Design the cover that closes a small drive motor, carries its rear bearing and holds its brake. The datum is the motor housing's end face, 76 mm in diameter with a 60.05 mm bore. Four M4 screws on a 68 mm circle, at 45 degrees, clamp the cover to the housing. A 608 bearing (22 x 7 mm) sits on the motor's axis, from 4 mm outside the datum to 3 mm inside, and a spring pushes it outward. The 8 mm shaft passes through to a 0.5 N m spring-applied brake, which mounts 7 mm outside the datum with three M3 screws on a 48 mm circle, one straight down. Its 40.5 mm lined disc rubs directly on the cover. A plastic hood is held by two M3 screws, 34 mm fore and aft of the axis. Quantity: 1,200 a year.

The brake's lining decides the material: it rubs on this face, and aluminium would wear. Free-cutting steel gives a hard enough face, holds small M3 threads and turns quickly.

The disc is 76 mm across and 7 mm thick. A 60 mm spigot, 3 mm long, enters the housing's bore and centres the bearing. Spigot and 22.01 mm bearing seat are turned in one chucking, so the rotor runs true to the stator. A 3 mm lip with a 17 mm hole stops the bearing's outer ring against the spring and clears the inner ring and shaft.

The brake's three M3 threads go through the full 10 mm at the spigot. Two more for the hood lie between the four 4.5 mm clamp holes. All are drilled in a jig. Blackening hardly changes the size, but it protects the steel only with oil in it, and oil on the lining would rob the brake of its torque. The brake's face is therefore wiped with solvent on a white cloth until the cloth stays clean, just before the brake goes on, and is kept dry from then on. The cloth is only damp, as solvent that ran through the 17 mm hole would wash grease out of the bearing.

The model, in build123d:

```python
"""End shield. z = 0 is the face that the brake rubs on, and z points into the motor: the housing's end face, the datum, is at z = 7. x runs fore and aft, y up."""

import collections
import math
from build123d import *

RIVET_NUT_HOLE = 7
SEAT_OVER = 0.01
MOTOR_D = 76
MOTOR_PCD = 68
MOTOR_X = 58
SHIELD_T = 7
STATOR_D = 60
ROTOR_BEARING = (8, 22, 7, 12.5)
ROTOR_BEARING_XS = (54, 90)
BRAKE_X = MOTOR_X - SHIELD_T
BRAKE_PCD = 48
PITCH = {3: 0.5, 4: 0.7, 5: 0.8, 6: 1, 8: 1.25, 10: 1.5}
CLEAR = {3: 3.4, 4: 4.5, 5: 5.5, 6: 6.6, 8: 9}
SINK_D = {CLEAR[5]: 11.2, RIVET_NUT_HOLE: 9}
X, Y, Z = Vector(1, 0, 0), Vector(0, 1, 0), Vector(0, 0, 1)
SIDES = (1, -1)
Drilled = collections.namedtuple("Drilled", "at along d depth kind")  # kind: drill, ream, sink, tap or blind tap


def at(point, axis=Z, across=None):
    """A place whose z points along axis."""
    return Location(Plane(point, x_dir=across or (Y if abs(Vector(axis).X) > 0.9 else X - Vector(axis) * Vector(axis).X), z_dir=axis))


def ring_of(d, count, start=45):
    return [(d / 2 * math.cos(a), d / 2 * math.sin(a)) for a in (math.radians(start + 360 * k / count) for k in range(count))]


def outline_of(points, corner=0):
    """A face through points (x, y) or (x, y, radius)."""
    with BuildSketch() as shape:
        Polygon(*[p[:2] for p in points], align=None)
        for p in points:
            if radius := p[2] if len(p) > 2 else corner:
                fillet(shape.vertices().sort_by_distance(p[:2])[0], radius)
    face = shape.sketch.face()
    return face if face.normal_at().Z > 0 else -face


def broken(profile):
    """A turned profile (radius, z) with the chamfers that its third sizes ask for."""
    points = []
    for before, p, after in zip(profile[-1:] + profile[:-1], profile, profile[1:] + profile[:1]):
        towards = lambda q: tuple(a + (b - a) * p[2] / math.dist(p[:2], q[:2]) for a, b in zip(p[:2], q[:2]))
        points += [towards(before), towards(after)] if len(p) > 2 else [p]
    return points


def turn(profile, mode=Mode.ADD):
    revolve(Plane.XZ * outline_of(broken(profile)), Axis.Z, mode=mode)


def drill(holes):
    """Threads are drawn at their major diameter; a blind one has two and a half pitches of core hole under it."""
    for hole in holes:
        r, depth = hole.d / 2, hole.depth
        profile = [(0, 0), (r, 0), (r, depth), (0, depth)]
        if hole.kind == "blind tap":
            core, floor = r - PITCH[hole.d] / 2, depth + 2.5 * PITCH[hole.d]
            profile[3:] = [(core, depth), (core, floor), (0, floor + 0.6 * core)]
        if hole.kind == "sink":
            profile[1:2] = [(SINK_D[hole.d] / 2, 0), (r, SINK_D[hole.d] / 2 - r)]
        add(at(hole.at, hole.along) * Solid.revolve(Plane.XZ * outline_of(profile), 360, Axis.Z), mode=Mode.SUBTRACT)


def shifted(profile, start):
    """A profile given by stations, moved so that start is its z = 0."""
    return [(r, z - start, *chamfer_) for r, z, *chamfer_ in profile]


SMALL_SEAT_R = (ROTOR_BEARING[1] + SEAT_OVER) / 2
SPIGOT_X = ROTOR_BEARING_XS[0] + ROTOR_BEARING[2]
END_SHIELD = shifted([(8.5, BRAKE_X), (MOTOR_D / 2, BRAKE_X, 0.5), (MOTOR_D / 2, MOTOR_X, 0.5), (STATOR_D / 2, MOTOR_X), (STATOR_D / 2, SPIGOT_X, 0.5), (SMALL_SEAT_R, SPIGOT_X, 0.5), (SMALL_SEAT_R, ROTOR_BEARING_XS[0]), (8.5, ROTOR_BEARING_XS[0])], BRAKE_X)
COWL_EARS = [(s * MOTOR_PCD / 2, 0) for s in SIDES]
SHIELD_HOLES = [*[Drilled((*p, 0), Z, CLEAR[4], SHIELD_T, "drill") for p in ring_of(MOTOR_PCD, 4)], *[Drilled((*p, 0), Z, 3, SHIELD_T, "tap") for p in COWL_EARS],
                *[Drilled((*p, 0), Z, 3, SPIGOT_X - BRAKE_X, "tap") for p in ring_of(BRAKE_PCD, 3, 270)]]

with BuildPart() as shield:
    turn(END_SHIELD)
    drill(SHIELD_HOLES)

result = shield.part
```
